- Needed: 300 a year, one in the middle of each robot's base. It stands still while the arm turns round it, and guards the cables that rise through it.
- Heights are from the floor. The base has a 60 H7 bore from 70 to 88 mm, with a shoulder at its lower end.
- A gear with a 62 mm bore spins round the tube between 172 and 206.
- A rubber lip seal, 60 x 80 x 8, runs on the tube from 207 to 215, at up to 110°/s. It keeps water out of the gear room.
- The arm, with the seal already in it, is lowered over the tube from above.
- Water can stand round the tube up to 225.
- A plastic liner, 52 mm outside, is pressed into the top 30 mm.

The seal sets the outside at 60 mm and the liner sets the bore at 52, which leaves a 4 mm wall. I turn the tube from stainless steel 1.4301. It needs no hardening for the lip, which slides at only 1.9 rad/s × 30 mm = 0.06 m/s. But water can stand on the seal, up to 10 mm above it, and bare C45 would rust there; the rust would wear the lip and let water into the gear room.

The outside is 60.07 mm at the foot, so it presses into the base's bore over 18 mm and stops on the shoulder. The same diameter runs up to 200 mm, and the tube clears the spinning gear by about 1 mm all round. Under the lip 60.07 would be 0.07 mm too big, since a seal's shaft is 60 h11, at most 60.00 mm, and turning leaves a fine spiral that can carry water past the lip. So from 200 mm up to the cone the tube is plunge-ground to 60 h11, Ra 0.2 to 0.8 µm.

It ends at 238 mm, 13 above the highest standing water. The top 7.5 mm is a 15° cone down to 56 mm. The lip meets this cone first as the arm comes down, and is spread gently; a square edge could cut it or fold it back.

The part in CadQuery (millimetres):

```python
"""J1 cable tube, of stainless steel 1.4301."""

import cadquery as cq

LEAD_IN = 0.5  # chamfer at bores, spigots and shaft ends
PRESS = 0.07
J1_TUBE, J1_TUBE_CONE = (60, 52, 70, 238), (56, 7.5)  # outside, bore, from, to; the DIN 3760 lead-in for the seal's lip
J1_TUBE_GROUND = 200  # from here up to the cone it is plunge-ground to h11, Ra 0.2 to 0.8, for the seal's lip

outside, bore, start, end = J1_TUBE
tip, run = J1_TUBE_CONE
press_radius = (outside + PRESS) / 2

result = (
    cq.Workplane("XZ")
    .polyline(
        [
            (bore / 2 + LEAD_IN, start),
            (press_radius - LEAD_IN, start),
            (press_radius, start + LEAD_IN),
            (press_radius, J1_TUBE_GROUND - PRESS / 2),
            (outside / 2, J1_TUBE_GROUND),
            (outside / 2, end - run),
            (tip / 2, end),
            (bore / 2 + LEAD_IN, end),
            (bore / 2, end - LEAD_IN),
            (bore / 2, start + LEAD_IN),
        ]
    )
    .close()
    .revolve(360, (0, 0), (0, 1))
)
```
